The charging port of an underwater cleaner needs a closure that the owner cannot lose.

1. Port: 17 × 9 mm with 1.5 mm corners, 9.7 mm deep, slightly tapered. A key 2 mm wide and 1.8 mm high stands in the middle of one long side. Datum: the port's mouth and centre.
2. Two pins of 2.5 mm, 8 mm apart, come to 2.2 mm from the mouth.
3. The mouth lies in a finger recess 4.3 mm deep and over 45 mm wide. It reaches 7 mm from the port's centre on the key's side and, at the middle of its curved edge, 8.4 mm on the other. Nothing may stand out of the recess.
4. From the recess a groove, 9.9 mm wide and 1.6 mm deep, leads past a square peg of 3.6 mm, plain and 1.6 mm high, 19.5 mm from the port's centre on the key's side. The groove ends 25 mm from that centre.
5. It seals against 1.5 m of pool water, goes in and out by hand, and must not be pushed back out by trapped air.
6. One per cleaner, 40,000 a year.

Sealing, gripping and tethering all suit one soft piece, so the plug is moulded in silicone. It stays supple in chlorinated water.

The body is 0.15 mm smaller than the port on each side and slides in freely. Two ramped beads press 0.4 mm into the walls. A plug with two full beads would trap air early, so the leading bead has a notch 2 mm wide. Air escapes until the bead near the mouth closes.

The body is only 5.7 mm long. That leaves 4 mm of air behind it, which limits the pressure when the last push compresses it. I estimate 6 N pushing back against 11 N of wet grip, which needs testing. Outside, 0.15 bar on about 148 mm² adds 2.2 N inward.

Two holes clear the pins. The head, 27 × 11.4 mm, gives the fingers an edge and stays within the recess. A strap 1.5 mm thick lies in the groove, and its 3.1 mm hole grips the peg.

On a plain peg the owner could lose the plug: the stretched hole of a full strap would press with some 0.2 MPa on 22 mm² of it, which at a friction of 0.5 holds only about 2 N. So I ask the designer of the battery cover, which carries the peg, to mould it 3.1 mm high and to hot-stake it over the strap, before the battery goes in, into a head 7 mm across and 0.8 mm thick. Round its hole the strap is thinned to 0.7 mm in a round pocket 8 mm across. With the head that makes 1.5 mm, which stays within the groove's 1.6 mm. Until the peg has its head, the owner can still lose the plug: the thinned strap touches only 10 mm² of the plain peg, which holds about 1 N.

To slip off, the hole must stretch from 3.1 mm to the 5.3 mm between the peg's far side and the head's edge, by some 70%. At about 1 MPa on the 5.7 mm² of strap beside the hole, I estimate 6 N, three times the plain peg's hold. Friction at the head's edge adds to that, but the plug's own grip is 11 N. A pull test must confirm the hold, and show that the strap also withstands the jerk as the plug comes out. A worn plug can be stretched off over the head by hand, and a new one on.

CAD program (FreeCAD, mm):

```python
"""Port plug. z points into the port, whose mouth lies at z = 14.3 and whose centre lies at x = 0, y = 37; key and strap lie toward -y."""

import math

import FreeCAD as App
import Part
from FreeCAD import Vector

DRAFT = 0.6
FLOOR_Z = 10
PORT_Y, PORT_W, PORT_L, PORT_Z, PORT_PITCH, GRIP_Z = 37, 17, 9, 24, 8, 14.3
STRAP_W, STRAP_END, STRAP_PEG_Y, STRAP_T = 9.5, 12, 17.5, 1.5
STRAP_POCKET_D, STRAP_WEB = 8, 0.7  # the pocket for the peg's staked head, and the strap left under it
PLUG_BEAD, PLUG_PLAY, PLUG_ROOM = 0.4, 0.15, 4  # its beads' press and its body's play on each side, and the air left behind it
PLUG_BEADS, PLUG_LAND, PLUG_RAMP, PLUG_VENT_W = (0.9, 3.4), 0.4, 1.2, 2
PIN_D = 2.5
PIN_COLLAR_T = 1
PIN_NOSE = 9
PIN_Z = 26.5


def outline(points, z):
    """A closed wire at height z through points (x, y) or (x, y, corner radius); rounded corners are square ones."""
    spots = [Vector(p[0], p[1], z) for p in points]
    corners = []
    for i, p in enumerate(points):
        r = p[2] if len(p) == 3 else 0
        u = (spots[i - 1] - spots[i]).normalize() * r
        v = (spots[(i + 1) % len(spots)] - spots[i]).normalize() * r
        corners.append((spots[i] + u, spots[i] + (u + v) * (1 - math.sqrt(0.5)), spots[i] + v))
    edges = []
    for i, (start, middle, end) in enumerate(corners):
        if len(points[i]) == 3:
            edges.append(Part.Arc(start, middle, end).toShape())
        edges.append(Part.LineSegment(end, corners[(i + 1) % len(corners)][0]).toShape())
    return Part.Wire(edges)


def box(x0, x1, y0, y1, *corner):
    return [(x0, y0, *corner), (x1, y0, *corner), (x1, y1, *corner), (x0, y1, *corner)]


def raised(plan, z0, z1):
    """A plan extruded from z0 up to z1."""
    return Part.Face(outline(plan, z0)).extrude(Vector(0, 0, z1 - z0))


def port_plan(grow=0, corner=1.5):
    """The charging port, with the key that lets the plug in one way only."""
    w, l = PORT_W / 2 + grow, PORT_L / 2 + grow
    return [(w, l, corner), (-w, l, corner), (-w, -l, corner), (grow - 1, -l), (grow - 1, 1.8 - l), (1 - grow, 1.8 - l), (1 - grow, -l), (w, -l, corner)]


def tapered_port(grow, z0, z1, draft):
    """The port's plan raised from z0 to z1, narrowing by the draft."""
    inset = (z1 - z0) * math.tan(math.radians(draft))
    root = outline(port_plan(grow), z0)
    tip = outline(port_plan(grow - inset, 1.5 - inset), z1)
    return Part.makeLoft([root, tip], True, True)


def make_port_plug():
    """Seals the charging port, and hangs on its strap."""
    low, top = FLOOR_Z + 0.1, PORT_Z - PLUG_ROOM
    to_port = Vector(0, PORT_Y, 0)

    plug = raised(box(-13.5, 13.5, PORT_Y - 5.7, PORT_Y + 5.7, 5.5), low, GRIP_Z)
    strap = Part.makeBox(STRAP_W, PORT_Y - STRAP_END, STRAP_T, Vector(-STRAP_W / 2, STRAP_END, low))
    plug = plug.fuse(strap).removeSplitter()
    plug = plug.cut(Part.makeBox(3.1, 3.1, GRIP_Z - low, Vector(-1.55, STRAP_PEG_Y - 1.55, low)))
    # Pocket that keeps the peg's staked head within the groove
    plug = plug.cut(Part.makeCylinder(STRAP_POCKET_D / 2, STRAP_T - STRAP_WEB, Vector(0, STRAP_PEG_Y, low)))

    # Two ramped beads hold it in; the leading one has a notch that lets the air out, and the one at the mouth seals
    beads = []
    for bead_z in PLUG_BEADS:
        z = GRIP_Z + bead_z
        land = raised(port_plan(PLUG_BEAD), z - PLUG_LAND, z)
        ramp = tapered_port(PLUG_BEAD, z, z + PLUG_RAMP, 30)
        beads.append(land.fuse(ramp).translated(to_port))
    vent = Part.makeBox(PLUG_VENT_W, PORT_L, PLUG_LAND + PLUG_RAMP,
                        Vector(-PLUG_VENT_W / 2, PORT_Y, GRIP_Z + PLUG_BEADS[1] - PLUG_LAND))
    beads[1] = beads[1].cut(vent)

    body = tapered_port(-PLUG_PLAY, GRIP_Z, top, DRAFT).translated(to_port)
    plug = plug.fuse(body)
    for bead in beads:
        plug = plug.fuse(bead)
    plug = plug.removeSplitter()

    pin_end = PIN_Z - PIN_COLLAR_T - PIN_NOSE - 0.6
    for s in (-1, 1):
        plug = plug.cut(Part.makeCylinder((PIN_D + 0.3) / 2, top - pin_end, Vector(s * PORT_PITCH / 2, PORT_Y, pin_end)))
    return plug


result = make_port_plug()
Part.show(result)
```
